Under each corner of a small catamaran's frame a leg holds a thruster pod, on which the boat also stands ashore. Design the leg.

Heights are measured down from the frame's underside:
- Top: a fork of two 3 mm plates, 20.4 mm apart fore and aft and 50 mm deep. Two M6 bolts run fore and aft through it at 13 and 36 mm, and draw the plates shut.
- Bottom: the pod is held by two M5 bolts that run across the boat at 158 and 215 mm. Its packing is made to suit the leg.
- The thruster's ring begins at 264 mm.
- Running aground puts 200 N on the foot, fore or aft, at 371 mm.

The lower part stands in fresh or salt water, with stainless bolts. The shop builds 80 a year.

Grounding sizes the leg. At the lower M6 bolt the moment is 200 N × (371 − 36) mm = 67 N m, and the bolt's hole lies in just the two walls that bending loads most. A 20 × 20 × 2 mm tube keeps a section modulus of 573 mm³ there, so the stress is 117 MPa. 6061-T6 yields at about twice that.

The 20 mm width leaves 0.4 mm in the fork, which the bolts close. The two top edges that enter first are chamfered by 1.2 mm as a lead-in.

At 250 mm the tube ends 35 mm below the last pod bolt and 14 mm above the thruster's ring. Its lower end is open, so water drains out.

It is sawn, then drilled both ways in a jig, with 6.6 mm holes for the frame and 5.5 mm holes for the pod. Clear anodising comes last, so it also coats the holes and helps to part the aluminium from the stainless bolts. Their threads can scratch it, so they go in with barrier paste.

The model, in build123d:

```python
"""Leg."""

from build123d import *

CLEAR = {3: 3.4, 4: 4.5, 5: 5.5, 6: 6.6}
FEET = 470
TUBE = 40
RAIL_TOP = FEET + 420
RAIL_BOTTOM = RAIL_TOP - TUBE
LEG, LEG_WALL, LEG_L = 20, 2, 250
LEG_BOLTS = (13, 36)  # below the frame
LEG_CHAMFER = 1.2
POD_BOLTS = (222, 165)  # above the ground under the feet, which lies 380 below the frame


def along(at, way, x=None):
    """A place whose Z points that way."""
    return Plane(origin=at, x_dir=x, z_dir=way).location


def square_tube(size, wall):
    with BuildSketch() as section:
        Rectangle(size, size)
        Rectangle(size - 2 * wall, size - 2 * wall, mode=Mode.SUBTRACT)
    return section.sketch


with BuildPart() as leg:
    extrude(square_tube(LEG, LEG_WALL), -LEG_L)
    chamfer(leg.faces().sort_by(Axis.Z)[-1].outer_wire().edges().filter_by(Axis.X), LEG_CHAMFER)
    with Locations(*[along((0, 0, -down), (0, 1, 0)) for down in LEG_BOLTS]):
        Cylinder(CLEAR[6] / 2, LEG, mode=Mode.SUBTRACT)
    with Locations(*[along((0, 0, FEET + z - RAIL_BOTTOM), (1, 0, 0)) for z in POD_BOLTS]):
        Cylinder(CLEAR[5] / 2, LEG, mode=Mode.SUBTRACT)

result = leg.part
```
